A robot's wrist turns on two angular contact bearings, 20 x 32 x 7 mm, round a fixed post with a tube and a cable coiled inside it. Heights are from the forearm's floor, on the joint's axis. Below the floor an 18 mm hole is free for 1.5 mm, and four M3 screws come up on a 27 mm circle. The bearings and their spacer fill 6 to 22 mm, and a 3 mm high M20 x 0.75 nut presses them together. A plastic liner, 16 mm outside and 15 mm inside, is pressed into the post. Below 6 mm the turning pulley leaves a 38 mm bore. The belt pulls sideways with 385 N at 6.5 mm, and the hand tilts the joint with up to 9 N m. Production is 200 a year.

The bearing's 20 mm bore and the liner's 16 mm leave a wall of only 2 mm, with a fine thread in its upper end. That calls for steel, and stainless 303 turns and threads cleanly without a coating. The loads are small for it: about 9.2 N m at the bearing shoulder on a section modulus of 470 mm³ is 20 MPa.

The foot is a 34 mm flange, 5 mm thick, tapped through for the four screws and 2 mm clear of the turning bore. Above it a 23 mm shoulder, 1 mm high, lifts the lower bearing so that only its inner ring touches.

A 17.96 mm pilot reaches 1.5 mm into the floor and centres the post. Inside it the bore steps down to 15 mm, and the liner stands on that ledge. The post ends at 25 mm, flush with the nut, so nothing catches the lines.

The part in build123d (millimetres):

```python
"""Wrist post."""

import math
from build123d import *

LEAD_IN = 0.3
PILOT_PLAY = 0.04
LINK_FLOOR = 6
CHANNEL_DEPTH = 4.5
LINER_BORE = 15
LINER_PRESS = 0.09
ARM_BEARING = (20, 32, 7)
POST_BORE, POST_PILOT, POST_FLANGE, POST_FLANGE_T, POST_SHOULDER, POST_PCD = 16, 18, 34, 5, 23, 27
WRIST_POST_H = 25
WRIST_SEAT = 6
UP = (0, 0, 1)
HANGING = (Align.CENTER, Align.CENTER, Align.MAX)


def polar(r, az):
    return r * math.cos(math.radians(az)), r * math.sin(math.radians(az))


def circle_of(pcd, count, start=0):
    return [polar(pcd / 2, start + 360 * k / count) for k in range(count)]


def facing(points, way):
    """Places whose +Z points along way: out of a hole's mouth, or toward a screw's head."""
    return [Location(Plane(origin=p, z_dir=way)) for p in points]


def level(points, z, way=UP):
    return facing([(x, y, z) for x, y in points], way)


def holes(places, d, depth):
    with Locations(*places):
        Cylinder(d / 2, depth, align=HANGING, mode=Mode.SUBTRACT)


def broken(profile):
    """A turned outline of (r, z) corners; a third number chamfers that corner."""
    points = []
    for before, corner, after in zip(profile[-1:] + profile[:-1], profile, profile[1:] + profile[:1]):
        for r, z, *_ in (before, after) if len(corner) == 3 else ():
            share = corner[2] / math.hypot(r - corner[0], z - corner[1])
            points.append((corner[0] + (r - corner[0]) * share, corner[1] + (z - corner[1]) * share))
        points += [corner] * (len(corner) == 2)
    return points


def half_section(profile):
    with BuildSketch(Plane.XZ) as half:
        Polygon(*broken(profile), align=None)
    return half.sketch


POST_FOOT_HOLES = circle_of(POST_PCD, 4, 45)


def post_profile(height, seat):
    """z = 0 is its seat in the link, and the ledge on which its liner stands."""
    pilot, bore, low = (POST_PILOT - PILOT_PLAY) / 2, (POST_BORE - LINER_PRESS) / 2, CHANNEL_DEPTH - LINK_FLOOR
    return [(bore, 0), (LINER_BORE / 2, 0), (LINER_BORE / 2, low, LEAD_IN), (pilot, low, LEAD_IN), (pilot, 0),
            (POST_FLANGE / 2, 0, LEAD_IN), (POST_FLANGE / 2, POST_FLANGE_T, LEAD_IN), (POST_SHOULDER / 2, POST_FLANGE_T),
            (POST_SHOULDER / 2, seat), (ARM_BEARING[0] / 2, seat), (ARM_BEARING[0] / 2, height, LEAD_IN), (bore, height, LEAD_IN)]


height = WRIST_POST_H
seat = WRIST_SEAT

with BuildPart() as post:
    revolve(half_section(post_profile(height, seat)), Axis.Z)
    holes(level(POST_FOOT_HOLES, POST_FLANGE_T), 3, POST_FLANGE_T)

result = post.part
```
